A solid state relay in a furnace's base gives off about 9 W and needs a cooler that also holds it. The cooler stands on the inside of a 1.2 mm steel rear panel, held by two M4 screws that come through the panel 34 mm either side of its centre line; between them the panel has five upright slots, 4 × 56 mm, at 10 mm pitch about the same line. The relay's base is 60 mm high and 45 mm wide, with M4 screws 47.6 mm apart on the upright centre line, and cooler and panel together have 97 mm of height and about 40 mm of depth; 3,000 a year.

The section is the same from end to end, so it is extruded in 6063-T6, sawn to 70 mm, drilled and tapped.

The relay sits on a 53 mm wide web, 6 mm thick, which is enough for M4 threads. Fins point from the web towards the panel. Four of them, 3 mm thick, stand between two 3 mm side walls and leave five channels 7 mm wide, each centred on a slot. The fins stop 6 mm short of the panel, so air can also move between channels.

Feet 6 mm thick spread to 80 mm and take the panel's screws. The relay's two holes fall in the middle channel, clear of the fins.

About 0.023 m² is exposed. At 8 W/m²K, 9 W warms it by some 50 K, before the panel takes its share; this is to be measured.

CAD program (build123d, mm):

```python
"""Heat sink."""

from build123d import *

VENT_PITCH = 10
SINK_L = 70
SINK_W = 53
SINK_H = 30
SINK_BACK = 6
SINK_FIN = 3
SINK_FEET, SINK_PITCH, RELAY_PITCH = 80, 68, 47.6


def pair(pitch, at=(0, 0)):
    return [(at[0] - pitch / 2, at[1]), (at[0] + pitch / 2, at[1])]


def holes(d, places, depth=None):
    with Locations(*places):
        Hole(d / 2, depth)


def sink_section():
    with BuildSketch(mode=Mode.PRIVATE) as section:
        down = (Align.CENTER, Align.MAX)
        Rectangle(SINK_FEET, SINK_BACK, align=down)
        Rectangle(SINK_W, SINK_H, align=down)
        Rectangle(SINK_W - 2 * SINK_FIN, SINK_H - SINK_BACK, align=down, mode=Mode.SUBTRACT)
        with Locations((0, -SINK_BACK)), GridLocations(VENT_PITCH, 0, 4, 1):
            Rectangle(SINK_FIN, SINK_H - SINK_BACK, align=down)
    return section.sketch


SINK_TAPS = [Pos(x, -SINK_BACK, 0) * Rot(90, 0, 0) for x, _ in pair(SINK_PITCH)] + [Pos(0, -SINK_H, z) * Rot(90, 0, 0) for z, _ in pair(RELAY_PITCH)]

with BuildPart() as sink:
    extrude(sink_section(), amount=SINK_L / 2, both=True)
    holes(4, SINK_TAPS, SINK_BACK)

result = sink.part
```
